This part closes the underside of a toy gearbox and carries the lower shaft ends. From the slow output's axis (x) and the finished underside (z), the ABS housing's seam lies at z 3.4. Its outline runs from x -11.7 to 74.2, 23.4 mm wide and 14.8 at the nose, with 1.3 mm walls. Its side walls have windows at x 7.1-11.1 and 68.2-70.6, z 9.25-10.4, and it has 1.6 mm holes in the seam at x 23.35 and 38.05, y ±9.8.

Greased 6.9 mm journals turn at x 0 and 16, with shoulders at z 4. Fixed 2 mm pins at x 30.7 and 45.4 end at z 1.2, and the gear hubs on them start at z 2.7. Wheels of about 10 mm radius sweep above z 7.3 round x 16, 4.5 round x 30.7 and 1.9 farther back. An axle may push down at x 0 with 25 N. We need 50,000 a year for dry indoor play.

The cover must locate four shafts and resist a push at its nose. It is moulded in ABS, with a slide on each side to free the barbs.

Four hooks reach the windows. They are 1.1 mm thick, free for 5.9 mm and bend 0.35 mm, which strains them 1.7% once. Four hexagonal pegs, 1.68 mm across corners, crush into the 1.6 mm holes and fix the position.

Collars round the journals rise to z 3.9, 0.1 mm below the shoulders, with 7.1 mm bores and blind grease grooves. The pin sockets are 2.04 mm, so they steady the pins without a second press fit.

The push acts about 9 mm ahead of the front hooks. Two long ribs and a cross rib, 1 mm thick and 4.5 mm high, carry it back to them. The long ribs drop to z 3.9 before they pass under the next wheel at z 4.5.

CAD program (CadQuery, mm):

```python
"""Bottom cover."""

import math
import cadquery as cq

GRID = 8
WALL = 1.3
DRAFT, FINE_DRAFT = 1, 0.55
PLAY = 0.1  # a side, between shells
PEG_HOLE_D, PEG_GRIP = 1.6, 0.08  # hexagonal pegs, so much larger across their corners than their round holes
SIDES = (-1, 1)
MESH_1_Z1 = 3.9
MESH_2 = (0.6, 17, 32)  # module, driver, wheel
MESH_3 = (0.6, 18, 31)
MESH_4 = (0.8, 17, 23)
END_PLAY = 0.1  # at each end of a gear
LEAD_IN, BORE_CHAMFER = 0.3, 0.2  # the smaller one where a thrust face is narrow
SLOW_X = 0
FAST_X, SECOND_X, FIRST_X = (
    SLOW_X + sum(module * (driver + wheel) / 2 for module, driver, wheel in (MESH_4, MESH_3, MESH_2)[:count]) for count in (1, 2, 3)
)
HUB_BORE = 7.1
SHOULDER_Z = 4
COLLAR_R = 4.55
GREASE_R, GREASE_DEPTH = 0.5, 0.25  # two grooves in each bore, shut toward the outside
PIN_Z = 1.2
PIN_SOCKET_D = 2.04
PIN_END_PLAY = 0.2
CLUSTER_HUB_Z = 2.7
PIN_BOSS_R, HUB_ROOM = 2.3, 0.2
HALF_W = 11.7
NOSE_X, NOSE_HALF_W, CHEEK_X = -11.7, 7.4, -2.8
NOSE_ROUND, CHEEK_ROUND = 2.2, 4
REAR_HALF_W = 8.5
SEAM_Z = 3.4
LUG_Y = 2 * GRID
LUG_R = 3.7
REAR_HOLES = (7 * GRID, 8 * GRID)
REAR_FLANK = 54
COVER_HOOKS, COVER_CATCH_Z = ((7.2, 11), (68.3, 70.5)), 9.3
HOOK_T = 1.1  # at the root
BARB, BARB_LAND, BARB_RAMP, BARB_INSET = 0.35, 0.15, 0.95, 0.1  # the ramps lie at 26 degrees
HOOK_ROOT_R = 0.4
HOOK_WAY_Y = 8.2
COVER_HOOK_Z = COVER_CATCH_Z + BARB_LAND + BARB_RAMP
COVER_Z, COVER_CHAMFER, FLOOR_Z = 0.5, 0.7, 1.5
CHAMFER_BOW = 0.32  # offset of the one control point that bows the chamfer's lower edge on the +y side
SEAM_CHAMFER = 0.2
SOLE = ((SLOW_X, 7.4), (20, 7.4), (28, 10), (70.4, 10), (72.3, 7.6))
PANEL_X, PANEL_Y, PANEL_H = (30, 67.5), (0.7, 8), 0.2
DISH_R0, DISH_R1, DISH_H = 4.2, 5.3, 0.3
LIP_T, LIP_Z, LIP_GAPS = 1, 4.2, ((5, 57), (67.2, 71.6))
TRAY_RIB_T, TRAY_RIB_Y, TRAY_RIB_Z = 1, 6.2, 6
TRAY_RIB = ((SLOW_X - COLLAR_R, FLOOR_Z), (SECOND_X, FLOOR_Z), (21.5, MESH_1_Z1), (19, TRAY_RIB_Z), (SLOW_X, TRAY_RIB_Z))
COVER_PEGS = [((a + b) / 2, side * 9.8) for a, b in ((FAST_X, SECOND_X), (SECOND_X, FIRST_X)) for side in SIDES]
COVER_PEG_L = 3
PEG_BOSS_R = 1.75


def lean(length, angle=DRAFT):
    """What a drafted face gives way over that length."""
    return length * math.tan(math.radians(angle))


def mirrored(half):
    """An outline from the corners of its +y half, which are listed from the nose to the rear."""
    return [(x, -y) for x, y in half if y] + list(half[::-1])


def span(x, y, z):
    """A block from x[0] to x[1], from y[0] to y[1] and from z[0] to z[1]."""
    return cq.Workplane("XY", origin=(min(x), min(y), min(z))).box(
        abs(x[1] - x[0]), abs(y[1] - y[0]), abs(z[1] - z[0]), centered=False
    )


def cone(r0, r1, height, z=0, way=1):
    """A cone on the z axis, from radius r0 at z to radius r1 at its other end, up (1) or down (-1) from there."""
    return cq.Workplane(obj=cq.Solid.makeCone(r0, r1, height, cq.Vector(0, 0, z), cq.Vector(0, 0, way)))


def lead_in(d, z, way, size=LEAD_IN):
    """The chamfer at the mouth z of a bore that runs up (1) or down (-1) from there."""
    return cone(d / 2 + size, d / 2 - size, 2 * size, z, way)


def peg(length):
    """A hexagonal peg with a pointed end, standing on the origin; its corners are crushed in a round hole."""
    return cq.Workplane("XY").polygon(6, PEG_HOLE_D + PEG_GRIP).extrude(length).faces(">Z").edges().chamfer(BORE_CHAMFER)


def hub_bore(length, blind):
    """An output's bearing from its inner mouth at the origin downward, with a lead-in and two grease grooves that end blind."""
    mouth_r = HUB_BORE / 2 + lean(length, FINE_DRAFT)
    bore = cone(mouth_r, HUB_BORE / 2, length, way=-1).union(lead_in(2 * mouth_r, 0, -1, BORE_CHAMFER))
    groove = cone(GREASE_R, GREASE_R - lean(blind), blind, way=-1)
    for side in SIDES:
        bore = bore.union(groove.translate((side * (mouth_r + GREASE_DEPTH - GREASE_R), 0, 0)))
    return bore


def flank(hole_x, way, angle, y):
    """The point at y on a slanting side of the outline, in line with the flank of a mounting lug on the housing, whose hole is at hole_x; it slants toward the nose (-1) or the rear (1)."""
    return (hole_x + way * (lean(LUG_R, angle / 2) + (LUG_Y + LUG_R - y) / lean(1, angle)), y)


NOSE_CORNER, CHEEK_CORNER = (NOSE_X + lean(NOSE_HALF_W), NOSE_HALF_W), (CHEEK_X, HALF_W)
NOSE_END = [(NOSE_X, 0), NOSE_CORNER, CHEEK_CORNER]
REAR_CORNER = flank(REAR_HOLES[1], 1, REAR_FLANK, REAR_HALF_W)
REAR_X = REAR_CORNER[0] + lean(REAR_HALF_W)
REAR_END = [flank(REAR_HOLES[1], 1, REAR_FLANK, HALF_W), REAR_CORNER, (REAR_X, 0)]


def gearbox_plan(z, inset=0):
    """The outline that housing and cover share at their seam, drawn at height z and ready to extrude."""
    plan = cq.Wire.makePolygon([cq.Vector(x, y, 0) for x, y in mirrored(NOSE_END + REAR_END)], close=True)
    if inset:
        plan = plan.offset2D(-inset, "intersection")[0]
    nose = sorted(plan.Vertices(), key=lambda v: v.X)[1:3]
    plan = plan.fillet2D(max(NOSE_ROUND - inset, 0.5), nose)
    cheeks = [v for v in plan.Vertices() if abs(v.X - CHEEK_X) < 1]
    plan = plan.fillet2D(CHEEK_ROUND - inset, cheeks)
    return cq.Workplane(obj=plan.translate(cq.Vector(0, 0, z))).toPending()


def bow_chamfer(cover, edge_y):
    """The cover with the lower edge of its long +y chamfer bowed outward; edge_y is where the chamfered edge was."""
    inner_y, outer_y = edge_y - 2 * COVER_CHAMFER, HALF_W + 1
    low_y = edge_y - COVER_CHAMFER
    high_y = edge_y + COVER_CHAMFER * math.sin(math.radians(DRAFT))
    high_z = COVER_Z + COVER_CHAMFER * math.cos(math.radians(DRAFT))
    slant = math.atan2(HALF_W - NOSE_HALF_W, CHEEK_X - NOSE_CORNER[0])
    x0 = CHEEK_X + CHEEK_ROUND * math.tan(slant / 2)

    def rear(y):
        """The point at y on the mitre between the long side and the rear flank."""
        return (REAR_END[0][0] - lean(HALF_W - y, REAR_FLANK / 2), y)

    room = (
        cq.Workplane("XY", origin=(0, 0, COVER_Z))
        .polyline([(x0, inner_y), rear(inner_y), rear(outer_y), (x0, outer_y)])
        .close()
        .extrude(high_z - COVER_Z)
    )
    x1 = rear(low_y)[0]
    bow = [(x1 + (x0 - x1) * i / 5, low_y + (CHAMFER_BOW if i == 4 else 0)) for i in range(1, 6)]
    low = (
        cq.Workplane("XY", origin=(0, 0, COVER_Z))
        .moveTo(x0, inner_y)
        .lineTo(*rear(inner_y))
        .lineTo(*rear(low_y))
        .bezier(bow, includeCurrent=True)
        .close()
        .val()
    )
    high = (
        cq.Workplane("XY", origin=(0, 0, high_z))
        .polyline([(x0, inner_y), rear(inner_y), rear(high_y), (x0, high_y)])
        .close()
        .val()
    )
    return cover.cut(room).union(cq.Workplane(obj=cq.Solid.makeLoft([low, high], True)))


def snap_hooks(hooks, wall_y, face_y, root_z, catch_z, tip_z):
    """Hooks inside both side walls, rounded at the root; each barb has a square catch and a ramp from its tip."""
    tip_y = face_y - lean(tip_z - root_z, FINE_DRAFT)
    back_y, inside_y = face_y - HOOK_T, face_y - HOOK_T / 2
    part = cq.Workplane("XY")
    for x0, x1 in hooks:
        hook = (
            cq.Workplane("XY", origin=((x0 + x1) / 2, (back_y + face_y) / 2, root_z))
            .rect(x1 - x0, HOOK_T)
            .extrude(tip_z - root_z, taper=FINE_DRAFT)
        )
        width = x1 - x0 - 2 * BARB_INSET
        profile = cq.Workplane("YZ", origin=(x0 + BARB_INSET, 0, 0))
        barb = (
            profile.polyline(
                [(inside_y, catch_z), (wall_y + BARB, catch_z), (wall_y + BARB, catch_z + BARB_LAND), (tip_y, tip_z), (inside_y, tip_z)]
            )
            .close()
            .extrude(width)
        )
        root = span(
            (x0 + BARB_INSET, x1 - BARB_INSET), (back_y - HOOK_ROOT_R, inside_y), (root_z, root_z + HOOK_ROOT_R)
        ).cut(
            profile.moveTo(back_y - HOOK_ROOT_R, root_z + HOOK_ROOT_R).circle(HOOK_ROOT_R + lean(HOOK_ROOT_R)).extrude(width)
        )
        part = part.union(hook.union(barb).union(root))
    return part.mirror("XZ", union=True)


COVER_WALL_Y = HALF_W - WALL - lean(COVER_CATCH_Z - SEAM_Z, FINE_DRAFT)


def tray_ribs(foot_y):
    """Two ribs beside the outputs' collars, and one across between the front hooks' feet. They carry the push of an axle to those hooks."""
    middle, half = (SLOW_X + FAST_X) / 2, TRAY_RIB_T / 2
    height = TRAY_RIB_Z - FLOOR_Z
    across = (
        cq.Workplane("XY", origin=(middle, 0, FLOOR_Z))
        .rect(TRAY_RIB_T, 2 * HALF_W)
        .extrude(height, taper=FINE_DRAFT)
    )
    along = (
        cq.Workplane("XY", origin=((NOSE_X + FIRST_X) / 2, 0, FLOOR_Z))
        .pushPoints([(0, side * TRAY_RIB_Y) for side in SIDES])
        .rect(FIRST_X - NOSE_X, TRAY_RIB_T)
        .extrude(height, taper=FINE_DRAFT)
    )
    side_view = cq.Workplane("XZ").polyline(TRAY_RIB).close().extrude(HALF_W, both=True)
    end_view = (
        cq.Workplane("YZ")
        .polyline(both_sides([(foot_y, FLOOR_Z), (foot_y, SEAM_Z), (TRAY_RIB_Y + half, TRAY_RIB_Z)]))
        .close()
        .extrude(FIRST_X, both=True)
    )
    return across.union(along).intersect(side_view).intersect(end_view)


def make_bottom_cover():
    rim_z = SEAM_Z - SEAM_CHAMFER
    rim = gearbox_plan(rim_z).val()
    bottom = rim.offset2D(-lean(rim_z - COVER_Z), "intersection")[0].translate(cq.Vector(0, 0, COVER_Z - rim_z))
    cover = cq.Workplane(obj=cq.Solid.makeLoft([rim, bottom])).clean().faces("<Z").edges().chamfer(COVER_CHAMFER)
    cover = bow_chamfer(cover, HALF_W - lean(rim_z - COVER_Z))
    cover = cover.union(gearbox_plan(rim_z).extrude(SEAM_CHAMFER, taper=45))
    sole = (
        cq.Workplane("XY")
        .polyline(mirrored(SOLE))
        .threePointArc((SLOW_X - SOLE[0][1], 0), (SLOW_X, -SOLE[0][1]))
        .close()
        .extrude(COVER_Z)
    )
    cover = cover.union(sole)
    for side in SIDES:
        cover = cover.cut(span(PANEL_X, [side * y for y in PANEL_Y], (0, PANEL_H)).edges("|Z").fillet(1))

    # tray, and a lip at each end that locates it in the housing
    cover = cover.cut(gearbox_plan(FLOOR_Z, WALL + PLAY).extrude(SEAM_Z))
    lip_z = (FLOOR_Z, LIP_Z)
    lip = (
        gearbox_plan(FLOOR_Z, WALL + PLAY)
        .extrude(LIP_Z - FLOOR_Z)
        .cut(gearbox_plan(FLOOR_Z, WALL + PLAY + LIP_T).extrude(LIP_Z - FLOOR_Z))
        .cut(span(LIP_GAPS[0], (-HALF_W, HALF_W), lip_z))
    )
    for side in SIDES:
        lip = lip.cut(span(LIP_GAPS[1], (side * (HOOK_WAY_Y - LIP_T), side * HALF_W), lip_z))
    cover = cover.union(lip)

    # hooks and pegs stand on feet that are tied to the rim
    face_y = HALF_W - WALL - PLAY
    foot_y = face_y - HOOK_T - HOOK_ROOT_R
    for x in COVER_HOOKS:
        for side in SIDES:
            cover = cover.union(span(x, (side * foot_y, side * face_y), (FLOOR_Z, SEAM_Z)))
    cover = cover.union(
        cq.Workplane("XY", origin=(0, 0, FLOOR_Z))
        .pushPoints(COVER_PEGS)
        .circle(PEG_BOSS_R - HUB_ROOM)
        .extrude(SEAM_Z - FLOOR_Z)
    )
    cover = cover.union(tray_ribs(foot_y))
    cover = cover.union(snap_hooks(COVER_HOOKS, COVER_WALL_Y, face_y, SEAM_Z, COVER_CATCH_Z, COVER_HOOK_Z))
    for x, y in COVER_PEGS:
        cover = cover.union(peg(COVER_PEG_L).translate((x, y, SEAM_Z)))

    # bearings of the outputs, and a socket for each gear pin
    collar_z = SHOULDER_Z - END_PLAY
    collar_h = collar_z - FLOOR_Z
    for x in (SLOW_X, FAST_X):
        cover = (
            cover.cut(cone(DISH_R1, DISH_R0, DISH_H).translate((x, 0, 0)))
            .union(cone(COLLAR_R, COLLAR_R + lean(collar_h), collar_h, way=-1).translate((x, 0, collar_z)))
            .cut(hub_bore(collar_z, collar_h).translate((x, 0, collar_z)))
        )
    face_z = CLUSTER_HUB_Z - END_PLAY
    boss_h = face_z - FLOOR_Z
    socket_depth = face_z - PIN_Z + PIN_END_PLAY
    for x in (FIRST_X, SECOND_X):
        cover = (
            cover.union(cone(PIN_BOSS_R, PIN_BOSS_R + lean(boss_h), boss_h, way=-1).translate((x, 0, face_z)))
            .cut(cq.Workplane("XY", origin=(x, 0, face_z - socket_depth)).circle(PIN_SOCKET_D / 2).extrude(socket_depth))
            .cut(lead_in(PIN_SOCKET_D, face_z, -1).translate((x, 0, 0)))
        )
    return cover


def both_sides(half):
    """An outline from the corners of its right half, which are listed upward."""
    return list(half) + [(-y, z) for y, z in half[::-1]]


result = make_bottom_cover()
```
